- Joins a plotter's swinging arm to its pen lift: it carries a servo and one end of a flexing hinge.
- Datum: the thumbscrew's axis on the face against the arm; x across the arm, y up, depth forward.
- The arm is 16 wide, with a 4.4 slot up its middle in a 2 mm web. An 8-32 thumbscrew from behind locks the height, reaching 6.7 past the web. The bracket must stay square while it slides.
- The hinge leaf lies on top at y = 7.15, held by two M2 screws at x = ±5, 3.2 forward. It bends from 5.1 forward on, also downward.
- The servo hangs by one ear on the -x side, its M2 hole at y = -1.05, 3.95 forward. Its body starts 6.45 forward and lies from x = -8 outward. Its horn turns 11.8 toward +x from the ear's face and must push near x = 0.
- The hinge carries 7 N mm; the servo weighs 9 g.
- 400 a year; it swings, so keep it light.

Three neighbours meet here on three faces, so a small milled block of 6061 suits: 20.3 x 14.3 x 6.35 mm, about 5 g.

The block reaches to x = -12.3. With the ear against that end, the horn works within 1 mm of the arm's middle and doesn't twist the hinge.

One thumbscrew alone would let the block turn. A 4.3 mm peg, 4.8 mm below it, runs in the same slot and keeps the block square. The peg is 1.7 mm high, less than the 2 mm web, so the faces still clamp.

The top is cut back 0.6 mm from where the leaf begins to bend, which leaves it free to move down. The M2 holes for hinge and servo are blind, tapped 4.8 and 4.2 mm deep.

The part in OpenSCAD (millimetres):

```openscad
// Pen bracket. Face against the arm on z = 0, forward is -z; origin on the thumbscrew.

$fn = 96;
eps = 0.01;

M2 = [2, 0.4];
UNC8 = [4.166, 0.794];
LEAD_IN = 0.3;  // chamfer on the peg's end
ARM_W = 16;
BRACKET_T = 6.35;
BRACKET_H = 14.3;
BRACKET_TAIL = 12.3;
CORNER_R = 0.5;
PEG_D = 4.3;  // under the thumbscrew, it keeps the bracket square in the slot
PEG_H = 1.7;
PEG_DROP = 4.8;
HINGE_SCREWS = 10;
HINGE_TAP = 4.8;
HINGE_DRILL = 5.8;
LEAF_GRIP = 3.8;
LEAF_ROOM = 0.6;  // the top is cut back this far under the leaf's free part
SERVO_L = 22.8;
SERVO_AXIS = 6.1;
EAR_PITCH = 27.8;
SERVO_DROP = 1.05;
SERVO_GAP = 0.1;
EAR_TAP = 4.2;
EAR_DRILL = 5.4;
HINGE_INSET = LEAF_GRIP / 2;  // the screws from the leaf's free part
LEAF_Y = BRACKET_T / 2 + HINGE_INSET;  // where that begins, from the face against the arm
SERVO_MID = SERVO_AXIS - SERVO_L / 2;
SERVO_OUT = SERVO_L - SERVO_AXIS + SERVO_GAP;  // output axis ahead of the bracket
EAR_Z = -BRACKET_T - SERVO_OUT - SERVO_MID + EAR_PITCH / 2;  // ear screw, in the bracket

function row(count, pitch, middle = 0) =
    [for (k = [0 : count - 1]) middle + (k - (count - 1) / 2) * pitch];

HINGE_XS = row(2, HINGE_SCREWS);

// A blind tapped hole going down from z = 0, with the drill's point.
module drilled(thread, tapped, deep) {
    major = thread[0] / 2;
    core = (thread[0] - thread[1]) / 2;
    rotate_extrude()
        polygon([
            [0, eps], [0, -deep - core * tan(31)], [core, -deep],
            [core, -tapped], [major, -tapped], [major, eps]
        ]);
}

module plate() {
    translate([(ARM_W / 2 - BRACKET_TAIL) / 2, 0, -BRACKET_T])
        linear_extrude(BRACKET_T)
            offset(r = CORNER_R)
                square([ARM_W / 2 + BRACKET_TAIL - 2 * CORNER_R, BRACKET_H - 2 * CORNER_R], center = true);
}

module peg() {
    rotate_extrude()
        polygon([
            [0, -eps], [PEG_D / 2, -eps], [PEG_D / 2, PEG_H - LEAD_IN],
            [PEG_D / 2 - LEAD_IN, PEG_H], [0, PEG_H]
        ]);
}

module bracket() {
    difference() {
        union() {
            difference() {
                plate();
                // room for the leaf to bend
                translate([-ARM_W, BRACKET_H / 2 - LEAF_ROOM, -LEAF_Y - BRACKET_T])
                    cube([2 * ARM_W, BRACKET_H, BRACKET_T]);
            }
            translate([0, -PEG_DROP, 0])
                peg();
        }
        translate([0, 0, -BRACKET_T - eps])
            cylinder(d = UNC8[0], h = BRACKET_T + 2 * eps);
        for (x = HINGE_XS)
            translate([x, BRACKET_H / 2, -BRACKET_T / 2])
                rotate([-90, 0, 0])
                    drilled(M2, HINGE_TAP, HINGE_DRILL);
        translate([-BRACKET_TAIL, -SERVO_DROP, EAR_Z])
            rotate([0, -90, 0])
                drilled(M2, EAR_TAP, EAR_DRILL);
    }
}

bracket();
```
